Ten magnets of 58 g sit glued in windows of a laminate disc, with their middles 63 mm from the axis, and the disc turns at up to 3,000 rpm in a servo motor at about 117 °C. Something round the disc's rim has to take their outward pull, so that neither the glue nor the 4 mm of laminate outside the magnets is relied on. The disc is 170 mm across and 6 mm thick; the housing leaves room to radius 90, and from the disc's middle plane there are 5 mm each way at the rim. It must not draw flux from the magnets, and should add little inertia. We need 600 a year.

Each magnet pulls outward with 0.058 x 0.063 x 314² = 360 N. If a hoop takes all ten, its tension is 3,600 / 2π = 573 N.

The band is 1.95 mm thick and 6 mm wide, so that makes 49 MPa, and its own speed adds about 6. Stainless steel 304 carries this with a wide margin and is practically non-magnetic, so it does not lead flux from one magnet to the next. It weighs about 50 g.

It is bored, turned and parted from tube, which wastes far less than bar. The bore is 170.1 mm and leaves 0.05 mm all round for the bond. The width equals the disc's, so nothing stands out toward the stators. One end has 0.4 mm chamfers inside and out, which lead it over the disc.

The model, in build123d:

```python
"""Rotor band. Bonded on the disc against the magnets' outward pull. z = 0 is the chamfered end, 3 mm from the disc's middle plane."""

from build123d import *

DISC_D = 170
DISC_T = 6
BAND_T = 2
BAND_EDGE = 0.4
GLUE = 0.05


def outline(*corners):
    """A face through corners (x, y), or (x, y, radius) where they are rounded."""
    with BuildSketch(mode=Mode.PRIVATE) as sketch:
        with BuildLine():
            Polyline(*[c[:2] for c in corners], close=True)
        make_face()
        for x, y, radius in [c for c in corners if len(c) == 3]:
            fillet(sketch.vertices().sort_by_distance((x, y, 0))[0], radius)
    return sketch.sketch


def section(*corners):
    """Half section of a round piece, through corners (radius, z)."""
    return Plane.XZ * outline(*corners)


bore, rim, c = DISC_D / 2 + GLUE, DISC_D / 2 + BAND_T, BAND_EDGE
with BuildPart() as band:
    revolve(section((bore, c), (bore + c, 0), (rim - c, 0), (rim, c), (rim, DISC_T), (bore, DISC_T)), Axis.Z)

result = band.part
```
